Job: a pipe along the robot's flank that feeds two spray nozzles, so that the machine can stand near a fire. Pressure is up to 12 bar, with dirty hydrant water that is left to dry out between jobs.

Datum is the centre of the feed end, where the feed hose is coupled. All points lie in one upright plane, given as forward / up in mm. Clamps for 18 mm pipe, 30 mm wide, stand at 119 / −16 and 585 / −77 on a run that falls 7.5° forward, and at 790 / 17 on an upright run. A cone nozzle with a press sleeve for 18 mm tube ends the pipe at 795 / 127, pointing up. A fan nozzle on a 28 mm long saddle sits at 694 / −91 and sprays down. Two a year, one for each flank.

The clamps and the press sleeve all want 18 mm tube, and water that dries in the pipe would rust plain steel. So it is stainless 304, 18 × 2 mm, bent once and painted.

Everything lies in one plane, and a single bend of 45 mm radius, 2.5 diameters, joins the falling run to the upright one. One pipe then fits either flank. The bend begins about 743 mm from the feed end. The saddle is centred at 700 mm, so its 28 mm sit wholly on straight tube.

Under the saddle an 8.5 mm hole goes through the lower wall only and feeds the fan nozzle. At 12 bar the wall sees 1.2 × 14 / (2 × 2) = 4.2 MPa. The 2 mm are there for clamping, pressing and knocks.

The part in build123d (millimetres):

```python
"""Spray pipe. Cools the robot's own flank. The feed end's centre lies at (0, 215, 868); forward is -y, and up is z."""

import math
from build123d import *

X = Vector(1, 0, 0)
Y = Vector(0, 1, 0)
CUT = Mode.SUBTRACT


def disc(d, at=(0, 0)):
    return Face(Wire.make_circle(d / 2, Plane(origin=(*at, 0))))


def facing(point, way):
    """A place whose z points along way."""
    way = Vector(way).normalized()
    return Plane(point, x_dir=X - way * way.X if abs(way.X) < 0.9 else Y - way * way.Y, z_dir=way).location


def along(a, b, distance, x=0):
    """A place on the line from a to b, both (y, z): its y runs along the line, and its z points to the line's left."""
    return Pos(x, *a[:2]) * Rot(math.degrees(math.atan2(b[1] - a[1], b[0] - a[0])), 0, 0) * Pos(0, distance, 0)


def holes(d, places, depth, above=0):
    """Round holes from each place down its -z, and up from it."""
    add([at * Solid.make_cylinder(d / 2, depth + above, Plane((0, 0, -depth))) for at in places], mode=CUT)


SPRAY_LINE = [(215, 868), (-570, 765), (-580, 995)]
SPRAY_D = 18


def pipe(corners, d, wall):
    """A bent tube through corners (x, y, z) or (x, y, z, bend radius)."""
    points = [Vector(*c[:3]) for c in corners]
    edges, last = [], points[0]
    for corner, before, at, after in zip(corners[1:], points, points[1:], points[2:]):
        back, ahead = (before - at).normalized(), (after - at).normalized()
        half = math.acos(back.dot(ahead)) / 2
        start, end = (at + way * (corner[3] / math.tan(half)) for way in (back, ahead))
        edges += [Edge.make_line(last, start),
            Edge.make_three_point_arc(start, at + (back + ahead).normalized() * (corner[3] / math.sin(half) - corner[3]), end)]
        last = end
    sweep(facing(points[0], points[1] - points[0]) * (disc(d) - disc(d - 2 * wall)), Wire([*edges, Edge.make_line(last, points[-1])]))


SPRAY_PIPE = [(0, *SPRAY_LINE[0]), (0, *SPRAY_LINE[1], 45), (0, *SPRAY_LINE[2])]
SPRAY_BRANCH = along(SPRAY_LINE[0], SPRAY_LINE[1], 700)

with BuildPart() as part:
    pipe(SPRAY_PIPE, SPRAY_D, 2)
    holes(8.5, [SPRAY_BRANCH * Pos(0, 0, SPRAY_D / 2)], 4)

result = part.part
```
